Fingers hold a microscope objective by this outer cover, which also hides the adjusting holes in the barrel beneath, between 50 and 13 mm ahead of the barrel's shoulder (the datum; the shoulder alone may touch the turret). The barrel offers a rib 29.4 mm across and 2 long, with its front face 47.4 ahead, and a male M30 x 0.5 thread from 5 mm ahead to the shoulder; a nose 25 mm across sticks out in front to 61 ahead, widens to 27.5 between 57.4 and 51 ahead, and may be set 0.5 either way. Gloved fingers apply up to 0.5 N m and push sideways with 50 N, the outside is wiped with ethanol and may be 38 mm across at most, and 5,000 are made a year.

The cover must grip well and stay clear of the nose and turret. It is turned from brass C360 tube, tumbled, and plated with satin nickel and chrome against wear and ethanol. Thread and bore are masked to keep their fits.

The 29.5 mm bore slides over the rib with 0.05 a side, and its step to 28 seats on the rib's front face. The M30 x 0.5 thread pulls it home. Unscrewing the objective by this cover also turns that thread the loosening way, so it is tightened to 1 N m, twice what fingers apply, and secured with thread lock. The rear end stops 0.5 mm short of the shoulder.

In front, a 25.4 mm lip leaves 0.2 round the nose. Its rear face lies 0.6 ahead of the nose's wider part, enough for 0.5 of adjustment.

The shell is 32.2 across. A band 34 across and 15 long carries 18 milled flutes, 0.5 deep. Their floors stay 0.4 above the shell, so the cutter never marks it.

The part in FreeCAD (millimetres):

```python
"""Sleeve. z = 0 is its front end, 59.4 ahead of the barrel's shoulder, and z rises toward the shoulder.

Names that end in _AT are distances from the tip of the nose.
"""

import FreeCAD as App
import Part
from FreeCAD import Vector

SHOULDER_AT = 61
EDGE = 0.2  # broken edges
RELIEF_W = 1.1  # run-out groove of a thread
FINE_RELIEF = 0.2  # on the diameter, beyond an inside thread's root
FOCUS_TRAVEL = 0.5  # each way
FOCUS_ROOM = FOCUS_TRAVEL + 0.1
SLEEVE_D = 32.2
SLEEVE_AT = 1.6
SLEEVE_SETBACK = 0.5  # only the barrel's shoulder meets the turret
SLEEVE_L = SHOULDER_AT - SLEEVE_SETBACK - SLEEVE_AT
SLEEVE_CHAMFER = 1
SLEEVE_BORE, SLEEVE_FRONT_BORE = 29.5, 28  # the step between them is the seat
SLEEVE_THREAD_D, SLEEVE_THREAD_L = 30, 6  # M30 x 0.5
LIP_D = 25.4
LIP_T = 1.4
BAND_D, BAND_FROM, BAND_L = 34, 21, 15
BAND_CHAMFER = (BAND_D - SLEEVE_D) / 2
FLUTES, FLUTE_R, FLUTE_DEPTH = 18, 3, 0.5
FLUTE_CIRCLE_R = BAND_D / 2 - FLUTE_DEPTH + FLUTE_R
NOSE_L = 10
NOSE_RELIEF_AT = 4.8
BARREL_AT = NOSE_RELIEF_AT + FOCUS_ROOM
FRONT_THREAD_L = NOSE_L + FOCUS_ROOM - BARREL_AT
NECK_L = 3
RIB_Z = FRONT_THREAD_L + NECK_L
SLEEVE_SEAT_Z = BARREL_AT + RIB_Z - SLEEVE_AT


def at(d, z):
    """The profile's point on diameter d at height z."""
    return Vector(0, d / 2, z)


# Grip band
band = [
    at(SLEEVE_D, BAND_FROM),
    at(BAND_D, BAND_FROM + BAND_CHAMFER),
    at(BAND_D, BAND_FROM + BAND_L - BAND_CHAMFER),
    at(SLEEVE_D, BAND_FROM + BAND_L),
]
flute = Part.makeCylinder(FLUTE_R, BAND_L, Vector(FLUTE_CIRCLE_R, 0, BAND_FROM))
flutes = [flute.rotated(Vector(0, 0, 0), Vector(0, 0, 1), 90 + i * 360 / FLUTES) for i in range(FLUTES)]

# Shell
outside = [
    at(SLEEVE_D - 2 * SLEEVE_CHAMFER, 0),
    at(SLEEVE_D, SLEEVE_CHAMFER),
    *band,
    at(SLEEVE_D, SLEEVE_L - EDGE),
    at(SLEEVE_D - 2 * EDGE, SLEEVE_L),
]

# Lip, bore with its seat, relief and thread
thread_z = SLEEVE_L - SLEEVE_THREAD_L
inside = [
    at(LIP_D, 0),
    at(LIP_D, LIP_T - EDGE),
    at(LIP_D + 2 * EDGE, LIP_T),
    at(SLEEVE_FRONT_BORE, LIP_T),
    at(SLEEVE_FRONT_BORE, SLEEVE_SEAT_Z),
    at(SLEEVE_BORE, SLEEVE_SEAT_Z),
    at(SLEEVE_BORE, thread_z - RELIEF_W),
    at(SLEEVE_THREAD_D + FINE_RELIEF, thread_z - RELIEF_W),
    at(SLEEVE_THREAD_D + FINE_RELIEF, thread_z),
    at(SLEEVE_THREAD_D, thread_z),
    at(SLEEVE_THREAD_D, SLEEVE_L - EDGE),
    at(SLEEVE_THREAD_D + 2 * EDGE, SLEEVE_L),
]

profile = Part.Face(Part.makePolygon(outside + inside[::-1] + outside[:1]))
sleeve = profile.revolve(Vector(0, 0, 0), Vector(0, 0, 1), 360)

result = sleeve.cut(flutes)
Part.show(result)
```
